In a small exhaust condenser, wet gas winds upward round nine baffles. This part holds them in line. Heights are from the lowest baffle's underside.

- The baffles are 1 mm thick and 12.5 mm apart; the top one ends at 101 mm. They are discs 19.7 mm across, cut off straight 4.5 mm from the centre, alternately left and right. Each is bored in its centre, 0.1 mm over the size you choose.
- All nine are welded on before they enter a tube of 20 mm bore. The lowest is also welded to the lower end piece, and so carries the rod and the rest.
- Beyond the outer baffles, the end pieces open in funnels 18 mm wide that narrow to 8.1 mm over 4.5 mm. The lower one starts at 0, the upper one at 102 mm. Neither may be blocked.
- The baffles weigh about 2 g each. Gas flow is 4 L/min.
- Condensate at all times, steam at 121 °C.
- Quantity: 200 a year.

A plain round rod is enough, sawn from 316L bar so that it welds to baffles of the same steel and bears condensate.

Four millimetres is a compromise. It blocks only (4/20)² = 4% of the chamber's section, and leaves 2.45 mm of baffle between the hole and the straight edge. A 6 mm rod would leave 1.45 mm there, little for a weld.

The length is 103 mm: the 101 mm stack and 1 mm beyond each outer face, where a weld bead can run round the rod. The lower end dips 1 mm into its funnel, where the opening is still nearly four times as wide as the rod, and the upper end stops level with the other funnel's mouth. Sawn ends are tumbled to take off the burr. The rod has no shoulders; the baffles are spaced when they are welded.

CAD program (OpenSCAD, mm):

```openscad
// Baffle rod, upright. z = 0 lies 5 mm below the lowest baffle's underside.

$fn = 96;

SHELL_L = 112;
END_T = 3;
END_SPIGOT_L = 2;
BAFFLE_ROD_D = 4;

END_Z = -END_T - END_SPIGOT_L;
BAFFLE_ROD_Z = [-END_Z - 1, SHELL_L + END_Z];

translate([0, 0, BAFFLE_ROD_Z[0]])
    cylinder(d = BAFFLE_ROD_D, h = BAFFLE_ROD_Z[1] - BAFFLE_ROD_Z[0]);
```
